Four blue status lights shine from the corners of a robot's tower, 762 mm above the floor, and each needs a window. The tower's skin is 3 mm thick and upright there, but strongly curved in plan: from the tower's centre its outer face lies 167 mm forward at 9 mm to the side, and only 115 mm forward at 75 mm. A slot 66 mm long and 15 mm high, with round ends, is cut through it straight from the front, between those two points. Blue LEDs stand in pairs about 80 mm behind, and should show as one glow, not as points. The robot disinfects aisles with UV-C lamps, and the shelves throw some of that light back onto the windows. The window is fitted from inside before the tower is closed. Yearly need: 200.

The face drops back 52 mm over a length of 66, so no flat strip fits. Resin printing gives the curve without a mould at 200 a year, and translucent resin scatters the LEDs' light. But UV-C yellows bare resin and makes its surface brittle, so the lens is sprayed with a clear lacquer with UV absorber before it is fitted.

A plug fills the slot with 0.4 mm of gap all round. Its sides run straight from front to back like the slot's, so it slides in from inside. It stands 0.5 mm proud of the skin. The lacquer covers its outer face and sides, and at about 0.05 mm leaves 0.35 mm of the gap. Behind the skin, a flange laps the slot by 4 mm above and below. It is about 1.6 mm thick and leaves 0.17 mm for adhesive. It is masked when the lens is sprayed, so that the adhesive grips bare resin. The printing supports stand on the inner face, where their marks don't show.

Because the skin is upright here, the lens is the same above and below its middle. Turned over, one shape fits all four corners.

The model, in OpenSCAD:

```openscad
// Waist lens. The origin is on the floor under the tower's centre, and the brief's forward is -y here.

$fn = 96;

DRAFT = 0.055;
TOWER_WALL = 3;
TOWER_X = 85;  // half width and half length at waist and head
TOWER_Y = 168;
TOWER_FULL = 1.9;  // fullness of the noses
WAIST_Z = 745;
BAY_HALF = 68;  // half width of a channel in the right side of the tower's flared foot, below the lens
WAIST_LIGHT = [42, 762, 66, 15];  // x, z, length, height
LENS_GAP = 0.4;  // the lacquer on the plug's sides takes 0.05 of it
STEPS = 32;  // facets between two points of a spline

function tanh(x) = (exp(2 * x) - 1) / (exp(2 * x) + 1);
function span(v) = abs(v.x) + abs(v.y);

// Velocities at a spline's points, for a smooth curvature. h: chord lengths, s: chord directions.
function velocities(h, s, last, c, d, i = 1) =
    i == len(h) ? [d - c * last, last] :
    let (
        pivot = 2 * (h[i - 1] + h[i]) - h[i] * c,
        next_d = (3 * (h[i] * s[i - 1] + h[i - 1] * s[i]) - h[i] * d) / pivot,
        rest = velocities(h, s, last, h[i - 1] / pivot, next_d, i + 1)
    ) concat([d - c * rest[0]], rest);

// Velocity at distance t on the parabola through a spline's first three points.
function parabola_velocity(h, s, t) = s[0] + (s[1] - s[0]) * (2 * t - h[0]) / (h[0] + h[1]);

// A cubic spline through points, with these directions at its ends. The parabola sets the speed at both ends.
function spline(points, first, last) =
    let (
        n = len(points) - 1,
        h = [for (i = [0 : n - 1]) norm(points[i + 1] - points[i])],
        s = [for (i = [0 : n - 1]) (points[i + 1] - points[i]) / h[i]],
        total = h * [for (i = [0 : n - 1]) 1],
        v0 = parabola_velocity(h, s, 0),
        v1 = parabola_velocity(h, s, total),
        m = velocities(h, s, last * span(v1) / span(last), 0, first * span(v0) / span(first))
    ) [
        for (i = [0 : n - 1], k = [0 : STEPS - (i == n - 1 ? 0 : 1)])
            let (t = k / STEPS, r = 1 - t)
                points[i] * (1 + 2 * t) * r * r + points[i + 1] * t * t * (3 - 2 * t)
                + h[i] * (m[i] * t * r * r - m[i + 1] * t * t * r)
    ];

// The front of half the tower's outline: a flat side and a nose, with draft at the seam.
module tower_section(inset) {
    past = 6 + inset;
    run = 6;
    blend = 8 * tanh(run / 25);
    half_x = TOWER_X - inset;
    half_y = TOWER_Y - inset;
    start = BAY_HALF + run + blend;
    full = TOWER_FULL + inset * (TOWER_FULL - 2) / 90;  // a fuller inside keeps the wall even
    oval = [for (a = [0, 14, 30, 46, 62, 78]) [pow(cos(a), 2 / full), pow(sin(a), 2 / full)]];
    nose = concat(
        [for (p = oval) [half_x * p[0], -start - (half_y - start - DRAFT * half_x * p[0]) * p[1]]],
        [[-past, -half_y - DRAFT * past]]
    );
    polygon(concat([[-past, 0], [half_x, 0]], spline(nose, [0, -1], [-1, -DRAFT])));
}

module layer(inset) {
    translate([0, 0, WAIST_Z])
        linear_extrude(40)
            tower_section(inset);
}

// A block between these bounds.
module slab(x0, x1, y0, y1, z0, z1) {
    translate([x0, y0, z0])
        cube([x1 - x0, y1 - y0, z1 - z0]);
}

module light_slot(light, grow = 0) {
    reach = (light[2] - light[3]) / 2;
    hull()
        for (way = [-1, 1])
            translate([light[0] + way * reach, light[1]])
                circle(r = light[3] / 2 + grow);
}

x = WAIST_LIGHT[0];
z = WAIST_LIGHT[1];
length = WAIST_LIGHT[2];
height = WAIST_LIGHT[3];

difference() {
    union() {
        intersection() {
            layer(-0.5);
            rotate([90, 0, 0])
                translate([0, 0, 76])
                    linear_extrude(200 - 76)
                        light_slot(WAIST_LIGHT, -LENS_GAP);
        }
        intersection() {
            layer(TOWER_WALL + 0.17);
            slab(x - length / 2 + 7, x + length / 2 - 7, -200, -76, z - height / 2 - 4, z + height / 2 + 4);
        }
    }
    layer(TOWER_WALL + 1.8);
}
```
